A crawler's grit-laden suction air, 45 l/s, leaves a stainless elbow of 33.7 mm outside and 30 mm bore and goes on into a 2 inch hose that is pushed over a 51 mm end. The piece between them is welded to the elbow's end face, which is the datum, and should give the hose at least 40 mm of straight grip. If the hose's support slips, 200 N may pull sideways at the rim. It is replaced together with the worn elbow, and 100 are needed a year for new machines.

The air must slow from 64 m/s in the 30 mm bore to 28 m/s in a 45 mm one. A sudden step would lose 0.6 × (64 - 28)² = about 780 Pa. The bore therefore opens at 8° a side, from 19 to 72 mm above the weld, to recover part of that.

Outside, the neck keeps the elbow's 33.7 mm for 19 mm, which gives a butt weld of equal diameters. It widens to 51 mm by 36 mm, and runs straight to the rim at 81 mm, so the hose has 45 mm of grip. The wall there is 3 mm at its thinnest.

The weak section is the neck at the weld. There 200 N × 81 mm bends a 33.7 × 30 mm tube with 12 MPa.

Stainless 304 matches the elbow for welding. Hollow bar saves most of the boring, and two chuckings finish the part.

The model, in build123d:

```python
"""Suction socket."""

import math
from build123d import *

def tan(degrees):
    return math.tan(math.radians(degrees))


def outline(corners):
    """A polygon of (x, y) or (x, y, radius) corners."""
    points = [c[:2] for c in corners]
    turn = sum(a[0] * b[1] - b[0] * a[1] for a, b in zip(points, points[1:] + points[:1]))
    with BuildSketch() as sketch:
        Polygon(*points[:: 1 if turn > 0 else -1], align=None)
        for x, y, *radius in corners:
            if radius:
                fillet(sketch.vertices().sort_by_distance((x, y, 0))[0], radius[0])
    return sketch.sketch


def broken(steps):
    """The (diameter, z) points of a turned profile; a third number breaks that corner by a chamfer."""
    points = []
    for k, (d, z, *edge) in enumerate(steps):
        if not edge:
            points.append((d, z))
            continue
        for other in (steps[k - 1], steps[(k + 1) % len(steps)]):
            share = edge[0] / math.hypot((other[0] - d) / 2, other[1] - z)
            points.append((d + (other[0] - d) * share, z + (other[1] - z) * share))
    return points


def turned(steps):
    """The half section of a turned piece, to be revolved about z."""
    return Plane.XZ * outline([(d / 2, z) for d, z in broken(steps)])


ELBOW_D = 33.7
ELBOW_WALL = 1.6
ELBOW_FACING = 0.25
ELBOW_BORE = round(ELBOW_D - 2 * (ELBOW_WALL + ELBOW_FACING))
SOCKET_D, SOCKET_WALL, SOCKET_H, SOCKET_NECK, SOCKET_CONE = 51, 3, 81, 19, 36  # takes a 2 inch suction hose
DIFFUSER_ANGLE = 8  # a side: the bore opens from the elbow's 30 to 45 mm, so that the air slows with less loss of suction than at a step
DIFFUSER_END = SOCKET_NECK + (SOCKET_D / 2 - SOCKET_WALL - ELBOW_BORE / 2) / tan(DIFFUSER_ANGLE)
SOCKET_PROFILE = [(ELBOW_BORE, 0), (ELBOW_D, 0), (ELBOW_D, SOCKET_NECK), (SOCKET_D, SOCKET_CONE), (SOCKET_D, SOCKET_H, 0.5), (SOCKET_D - 2 * SOCKET_WALL, SOCKET_H, 0.5),
                  (SOCKET_D - 2 * SOCKET_WALL, DIFFUSER_END), (ELBOW_BORE, SOCKET_NECK)]

with BuildPart() as socket:
    revolve(turned(SOCKET_PROFILE), Axis.Z)

result = socket.part
```
